- Stops the body of a rotary encoder from turning, while its hub rides on a servo motor's shaft.
- Must be stiff in rotation, since any twist reads as a position error, but soft along the shaft: heat moves the encoder 0.15 mm and tolerances 0.3 mm, and its own small bearings should see only a few newtons.
- Encoder: two pads, 5.2 mm across with M2.5 threads, at radius 18.5, opposite each other; its hub, 21 mm across, turns between them.
- Motor: two M3 bosses at radius 32.5, a quarter turn round from the pads, their tops 3.3 mm below the pads' faces.
- The room round it is 82 mm across.
- About 112 °C, constant vibration.
- 10,000 a year.

Soft one way and stiff another calls for a thin leaf: it bends easily out of its plane and hardly at all within it. It is blanked from 0.3 mm stainless 301 spring strip, which keeps its temper at 112 °C, and its steps are formed afterwards.

A ring, 46 mm outside and 26 inside, clears the turning hub by 2.5 mm. The encoder's pads hold it at two points, and two legs hold it at two more, a quarter turn away. Between the four the ring is free to bend, like a gimbal. I estimate 10 N for each millimetre along the shaft, so 0.45 mm loads the encoder with about 5 N. That is to be measured.

The legs are 16 mm wide, to resist turning, and step down 3 mm to the bosses with 1.2 mm inner bends. The feet have slots along the circle, which allow 4.4 degrees either way when the encoder is placed.

The model, in build123d:

```python
"""Encoder tether. A gimbal leaf: the encoder stands on two pads, and the ring bends freely between them and the legs. The ring lies on z = 0, the slotted feet a step lower.

By estimate, not yet measured, it gives 10 N a mm along the shaft, so 0.15 of heat growth and 0.3 of tolerance load the encoder with 5 N; in turning it should ring near 1 kHz."""

import math
from build123d import *

CLEAR = {2.5: 2.9, 3: 3.4, 4: 4.5, 5: 5.5}  # clearance holes
ENCODER_SCREWS = [(18.5, 90), (18.5, 270)]
TETHER_T = 0.3
TETHER_R = 1.2
TETHER_STEP = 3
TETHER_D, TETHER_BORE, TETHER_W, TETHER_KNEE, TETHER_FOOT, TETHER_TIP, TETHER_SLOT, TETHER_CORNER = 46, 26, 16, 26, 32.5, 37, 5, 2


def polar(r, angle):
    return r * math.cos(math.radians(angle)), r * math.sin(math.radians(angle))


def outline(corners, plane=Plane.XY):
    """A sketch through corners (x, y), or (x, y, radius) where they are rounded."""
    with BuildSketch(plane) as sketch:
        with BuildLine():
            Polyline([corner[:2] for corner in corners], close=True)
        make_face()
        for x, y, radius in (corner for corner in corners if len(corner) > 2):
            fillet(sketch.vertices().sort_by_distance((x, y, 0))[0], radius)
    return sketch.sketch


def make_ring(bore, d, length):
    with BuildPart() as ring:
        with BuildSketch():
            Circle(d / 2)
            Circle(bore / 2, mode=Mode.SUBTRACT)
        extrude(amount=length)
    return ring.part


t, r, knee, foot = TETHER_T, TETHER_R, TETHER_KNEE, -TETHER_STEP
leg = [(TETHER_BORE / 2 + 1, 0), (knee, 0, r), (knee, foot, r + t), (TETHER_TIP, foot), (TETHER_TIP, foot + t), (knee + t, foot + t, r), (knee + t, t, r + t), (TETHER_BORE / 2 + 1, t)]
with BuildPart() as tether:
    arm = extrude(outline(leg, Plane.XZ), TETHER_W / 2, both=True, mode=Mode.PRIVATE)
    add(make_ring(TETHER_BORE, TETHER_D, t))
    with PolarLocations(0, 2):
        add(arm)
    fillet(tether.edges().filter_by(Axis.Z).filter_by(lambda edge: abs(edge.center().X) > TETHER_FOOT), TETHER_CORNER)
    with BuildSketch(Plane.XY.offset(t)):
        with PolarLocations(TETHER_FOOT, 2):
            SlotCenterToCenter(TETHER_SLOT, CLEAR[3], rotation=90)
        with Locations(*[polar(*screw) for screw in ENCODER_SCREWS]):
            Circle(CLEAR[2.5] / 2)
    extrude(amount=foot - t, mode=Mode.SUBTRACT)

result = tether.part
```
